The door under a toy quadcopter's belly keeps the cell in and carries the camera. Datum: craft centre on the belly's outside, z up, nose at -y, mm.

- Opening: 26.5 wide, y -34.4 to 33.6, in a 0.8 wall.
- Hinge: a groove along x at y 31, 31.6 long, 3.1 wide and deep, closed below at its ends by a plate 2.2 thick that continues behind the opening.
- Cell bay: end walls at y -19.6 and 24.4, lower edges at z 2.5; the front one is open below from x -12 to -5, for the cell's lead. Cell underside at z 3.0, on squeezed foam; it may swell by 1.5.
- Camera case, 22.6 across, 6 g: pads at (0, -4.5) and (0, 13), faces at z -1.5, for 1.4 mm screws from above. Its plug, 5.5 x 2.7, passes near y 27.
- Opens at least 90 degrees, by hand, without tools.
- Stays shut in a 1 m fall.
- 100,000 a year.

The door needs a hinge, a spring and a catch. In polypropylene, which bends many times without cracking, one moulding does all three.

The panel is 0.8 mm thick. Two rails on its underside, which deepen from 1 mm near the front to 7 mm near the hinge, stiffen it beside the camera, and their ends meet the hinge plate at 100 degrees as the open stop. A 2.8 mm rod, 31 mm long, turns in the groove.

At the front, a hairpin 1.5 mm thick rises into the belly and returns to a barb with a 1 mm catch. Folding gives two 9 mm legs in a short space, so the strain is only about 1.4%. The barb's holding face is square, so a push from the cell does not wedge it open. A tab below takes a fingertip.

Inside, two ribs stop on the bay's end walls and are cut low between them, to leave the cell its 1.5 mm. The front end of the rib at x -11 lies under the gap for the cell's lead and touches nothing, so the door seats on the other three ends. The camera's screw heads lie in dimples, and a slot passes its plug.

The part in CadQuery (millimetres):

```python
"""Battery door. z is measured from the floor under the craft: the belly's outside, the brief's z 0, is at BELLY_Z."""

import math
import cadquery as cq

WALL = 0.8
DRAFT = 0.6
CLEAR_D = 1.6
WELL_D = 3.1
WELL_OUTSIDE = WELL_D + 2 * WALL
BELLY_Z = 44
CELL = (25, 42, 7.5)
BAY_L = 44
BAY_Y = 2.4
BAY_MOUTH_Z = 46.5
BAY_Z = 54.5
SWELL_ROOM = 1.5
DOOR_W, DOOR_FRONT, DOOR_GAP, OPENING_FRONT, DOOR_CABLE_Y = 26, -29.3, 0.25, -34.4, 27.3
HINGE_Y, HINGE_Z, HINGE_D, HINGE_L = 31, 45.5, 2.8, 31
DOOR_OPENS = 100
HINGE_PLATE_T = 2.2
LATCH_W = 12
LATCH_T = 1.5
LATCH_GAP = 1.2
LATCH_Z = 55
LATCH_CATCH = 1
LATCH_PLAY = 0.25
RAIL_X, RAIL_H, DIMPLE = 11, 7, 1.5
CAMERA_SCREWS = (-4.5, 13)


def tan(degrees):
    return math.tan(math.radians(degrees))


def post(x, y, d, free, root, draft=DRAFT):
    """An upright boss or core pin: d across at its free end, thicker toward its root."""
    h, at, toward = abs(root - free), cq.Vector(x, y, free), cq.Vector(0, 0, root - free)
    if draft:
        solid = cq.Solid.makeCone(d / 2, d / 2 + h * tan(draft), h, at, toward)
    else:
        solid = cq.Solid.makeCylinder(d / 2, h, at, toward)
    return cq.Workplane(obj=solid)


def slab(x, y, w, l, free, root, draft=DRAFT):
    """An upright rib or pocket: w by l at its free end, larger toward its root."""
    more = abs(root - free) * tan(draft)
    return (
        cq.Workplane("XY", origin=(x, y, free))
        .rect(w, l)
        .workplane(offset=root - free)
        .rect(w + 2 * more, l + 2 * more)
        .loft(ruled=True)
    )


LATCH_TOP_Y, LATCH_LEG_Y = DOOR_FRONT - 1, OPENING_FRONT + DOOR_GAP

inner, ledge = BELLY_Z + WALL, BELLY_Z + WALL + LATCH_PLAY

door = cq.Workplane("XY", origin=(0, (LATCH_LEG_Y + HINGE_Y) / 2, BELLY_Z)).rect(DOOR_W, HINGE_Y - LATCH_LEG_Y).extrude(WALL)
door = door.cut(cq.Workplane("XY", origin=(0, DOOR_FRONT - 5, BELLY_Z)).rect(LATCH_W + 2.4, 10).extrude(WALL))
# passes the camera's plug
door = door.cut(cq.Workplane("XY", origin=(0, DOOR_CABLE_Y, BELLY_Z)).slot2D(7.5, 3.8).extrude(WALL))

# The camera's screws lie sunk, clear of the cell
for y in CAMERA_SCREWS:
    door = door.union(post(0, y, WELL_OUTSIDE, BELLY_Z - DIMPLE, BELLY_Z, 3))
for y in CAMERA_SCREWS:
    door = door.cut(post(0, y, WELL_D, inner - DIMPLE, inner, 3).union(post(0, y, CLEAR_D, inner, BELLY_Z - DIMPLE, 0)))

door = door.union(cq.Workplane("YZ", origin=(-HINGE_L / 2, HINGE_Y, HINGE_Z)).circle(HINGE_D / 2).extrude(HINGE_L))
door = door.union(slab(0, HINGE_Y - 0.7, DOOR_W, 1.4, HINGE_Z + 0.3, inner, draft=0))
for side in (-1, 1):
    door = door.union(slab(side * (DOOR_W / 2 - 2.5), HINGE_Y - 2.6, 5, 5.2, HINGE_Z + 0.7, inner, draft=0))

# Two ribs stop the door on the bay's walls, at three of their four ends; between them the ribs are low, so that the cell may swell
for x in (-RAIL_X, RAIL_X):
    rib = slab(x, BAY_Y, WALL, BAY_L + 5, BAY_MOUTH_Z, inner, draft=2)
    door = door.union(rib.cut(slab(0, BAY_Y, DOOR_W, BAY_L, BAY_Z - CELL[2] - SWELL_ROOM, BAY_Z, draft=2)))
door = door.union(slab(0, DOOR_FRONT + 3.5, DOOR_W - 2, 7, inner + 0.6, inner, draft=0))  # spreads the latch's load

# Two rails stiffen the door, and their ends stop it on the hinge plate
turn, plate = math.radians(DOOR_OPENS), HINGE_Z - BELLY_Z + HINGE_PLATE_T + 0.02
end = [(HINGE_Y - (plate + (z - HINGE_Z) * math.cos(turn)) / math.sin(turn), z) for z in (BELLY_Z - RAIL_H, BELLY_Z)]
web = (
    cq.Workplane("YZ", origin=(-DOOR_W / 2, 0, 0))
    .polyline([(DOOR_FRONT, BELLY_Z), (DOOR_FRONT + 3, BELLY_Z - 1), (HINGE_Y - 12, BELLY_Z - RAIL_H), *end])
    .close()
    .extrude(DOOR_W)
)
for x in (-RAIL_X, RAIL_X):
    door = door.union(web.intersect(slab(x, 0, 1, 80, BELLY_Z - RAIL_H, BELLY_Z)))

# The latch is a hairpin spring with a barb and a finger tab
outside = [(DOOR_FRONT + LATCH_T, inner), (LATCH_TOP_Y + LATCH_T, LATCH_Z), (LATCH_TOP_Y - LATCH_GAP - LATCH_T + 0.15, LATCH_Z)]
barb = [(LATCH_LEG_Y + 0.4, ledge + 3), (OPENING_FRONT - LATCH_CATCH, ledge + 0.4), (OPENING_FRONT - LATCH_CATCH, ledge), (LATCH_LEG_Y, ledge)]
grip = [(LATCH_LEG_Y + 0.05, BELLY_Z - 2.5), (LATCH_LEG_Y + LATCH_T - 0.05, BELLY_Z - 2.5), (LATCH_LEG_Y + LATCH_T, inner)]
inside = [(LATCH_TOP_Y - LATCH_GAP, LATCH_Z - LATCH_T), (LATCH_TOP_Y + 0.15, LATCH_Z - LATCH_T), (DOOR_FRONT, inner)]
hairpin = (
    cq.Workplane("YZ", origin=(-LATCH_W, 0, 0))
    .polyline([*outside, *barb, *grip, *inside])
    .close()
    .extrude(2 * LATCH_W)
)
sides = slab(0, DOOR_FRONT, LATCH_W - 0.3, 20, LATCH_Z, inner).union(slab(0, DOOR_FRONT, LATCH_W - 0.3, 20, BELLY_Z - 3, inner))
door = door.union(hairpin.intersect(sides))

result = door
```
